- Closes the underside of a steamer's cabinet over live wiring, and lets in cooling air.
- Datum: centre of the cabinet's underside.
- The cabinet is 600 × 450 mm outside. Its panels have flanges turned 22 mm inward, with an outer bend radius of 2 mm; the cover lies against them from below.
- Eight M4 threads in the flanges: x ±150 at y ±212, and x ±287 at y ±110.
- Four 30 mm square legs pass through the corners, centred at x ±279, y ±204.
- Heater terminals hang above x −185, y ±90; other terminals lie along the front and back, beyond y ±175. Air must not enter beneath them.
- No finger may get in.
- It carries only its own weight. The counter below is often wet.
- Comes off for service; 2,000 a year.

A flat sheet does this job, since the cabinet's flanges already stiffen its edges. It is 1 mm 304, laser cut with no bends, so the blank is the finished part.

At 592 × 442 mm it stops 4 mm inside the cabinet's faces, clear of the flanges' bends, and laps 18 mm onto them. The corners are cut away 1 mm clear of the legs.

Air comes in through 20 slots of 5 × 70 mm, about 69 cm² in all. They are too narrow for a finger. They lie within x ±93 and between y 85 and 155 on either side, so none is beneath a terminal.

The screw holes are 5.5 mm for M4. That gives 0.75 mm all round to absorb the errors of a welded cabinet over eight screws.

CAD program (FreeCAD, mm):

```python
"""Bottom cover, from the centre of its lower face, 1 mm below the cabinet's underside; its top, at z = 1, lies against the flanges."""

import FreeCAD as App
import Part
from FreeCAD import Vector

body_w = 600
body_d = 450
panel_t = 1
leg = 30
leg_inset = 6
leg_x, leg_y = (body_w - leg) / 2 - leg_inset, (body_d - leg) / 2 - leg_inset
nut_inset = 13
front_nut_x = 150
side_nut_y = 110
cover_inset, cover_hole, vent, vent_pitch, vents = 4, 5.5, (5, 70), (20, 240), (10, 2)  # air enters through the bottom cover, clear of the terminals
cover_screws = [(s * front_nut_x, k * (body_d / 2 - nut_inset)) for k in (-1, 1) for s in (-1, 1)] + [(s * (body_w / 2 - nut_inset), k * side_nut_y) for s in (-1, 1) for k in (-1, 1)]

notch_x, notch_y = leg_x + leg / 2 - 1, leg_y + leg / 2 - 1
leg_notches = [
    Part.makeBox(2 * leg, 2 * leg, panel_t, Vector(s * notch_x - leg, k * notch_y - leg, 0))
    for s in (-1, 1)
    for k in (-1, 1)
]

cover_w, cover_d = body_w - 2 * cover_inset, body_d - 2 * cover_inset
cover = Part.makeBox(cover_w, cover_d, panel_t, Vector(-cover_w / 2, -cover_d / 2, 0)).cut(leg_notches)
upright = [e for e in cover.Edges if abs(e.tangentAt(e.FirstParameter).z) > 0.9]
cover = cover.makeFillet(2, upright)

r = vent[0] / 2
h = vent[1] / 2 - r
outline = Part.Wire([
    Part.LineSegment(Vector(r, -h, 0), Vector(r, h, 0)).toShape(),
    Part.Arc(Vector(r, h, 0), Vector(0, h + r, 0), Vector(-r, h, 0)).toShape(),
    Part.LineSegment(Vector(-r, h, 0), Vector(-r, -h, 0)).toShape(),
    Part.Arc(Vector(-r, -h, 0), Vector(0, -h - r, 0), Vector(r, -h, 0)).toShape(),
])
slot = Part.Face(outline).extrude(Vector(0, 0, panel_t))
slots = [
    slot.translated(Vector((i - (vents[0] - 1) / 2) * vent_pitch[0], (j - (vents[1] - 1) / 2) * vent_pitch[1], 0))
    for i in range(vents[0])
    for j in range(vents[1])
]
cover = cover.cut(slots)

holes = [Part.makeCylinder(cover_hole / 2, panel_t, Vector(x, y, 0)) for x, y in cover_screws]
cover = cover.cut(holes)

result = cover
Part.show(result)
```
